Our laboratory balance stands on a fixed heel and two front feet that the user turns to level it. Please design the wheel of a front foot.

It must turn as one with an M8 x 25 hexagon bolt, pitch 1.25 mm, head 13 mm across flats and 5.3 mm high. Heights are from the bench. The bolt's shank points up into the base, and the shank side of its head lies at 7.8 mm. In that position a boss on the base, 14 mm across, ends at 15.5 mm. The wheel must meet it after winding in by 5.5 mm.

The housing's side is 21.5 mm from the bolt's axis, and the wheel should not stick out beyond it. Fingertips turn it, with about 70 N mm. One foot may have to take 120 N, which is the balance's 69 N and a 50 N push on the pan. It gets wiped with water or 70% ethanol. We need 6,000 a year.

The wheel has to pass finger torque to a bolt and carry 120 N on the bench. It is moulded in polypropylene round the bolt's head. The hexagon keys it, so nothing can work loose, and 70% ethanol does not harm the plastic.

Only a hub face 16 mm across touches the bench. Friction there acts at a mean radius of about 5.3 mm. Under a full 42 mm face it would act at 14 mm, and the foot would be much harder to turn. The pressure is 120 / 201 = 0.6 MPa. The hub is 10 mm high, so its top meets the base's boss after 5.5 mm, and 2.5 mm of plastic lies under the bolt's head.

The rim is 42 mm across its twelve lobes, just inside the housing's side. At that radius 70 N mm takes 70 / 21 = 3.3 N. The rim starts 4 mm above the bench, so it does not drag. A 2.2 mm web joins it to the hub, and the mould opens along the axis.

CAD program (CadQuery, mm):

```python
"""Foot wheel."""

import math

import cadquery as cq

FOOT_D = 42
FOOT_H = 10
BOLT_Z = 7.8


def make_hexagon(flats, height, d, length):
    r = flats / 2 / math.cos(math.pi / 6)
    corners = [
        (r * math.cos(math.radians(a)), r * math.sin(math.radians(a)))
        for a in range(0, 360, 60)
    ]
    return (
        cq.Workplane("XY")
        .polyline(corners)
        .close()
        .extrude(height)
        .union(cq.Workplane("XY").circle(d / 2).extrude(-length))
    )


def make_foot_bolt():
    return make_hexagon(13, 5.3, 8, 25)


rim = FOOT_D / 2 - 1.5
wheel = (
    cq.Workplane("XZ")
    .polyline([
        (0, 0), (8, 0), (9.5, 1.5), (10, 6),
        (rim - 2.5, 6), (rim - 2.5, 4), (rim, 4), (rim, FOOT_H),
        (rim - 2.5, FOOT_H), (rim - 2.5, 8.2), (10, 8.2),
        (9.5, FOOT_H), (0, FOOT_H),
    ])
    .close()
    .revolve(360, (0, 0, 0), (0, 1, 0))
)
grips = (
    cq.Workplane("XY", origin=(0, 0, 4))
    .polarArray(rim - 0.5, 0, 360, 12)
    .circle(2)
    .extrude(6)
)
bolt = make_foot_bolt().rotate((0, 0, 0), (1, 0, 0), 180).translate((0, 0, BOLT_Z))

result = wheel.union(grips).cut(bolt)
```
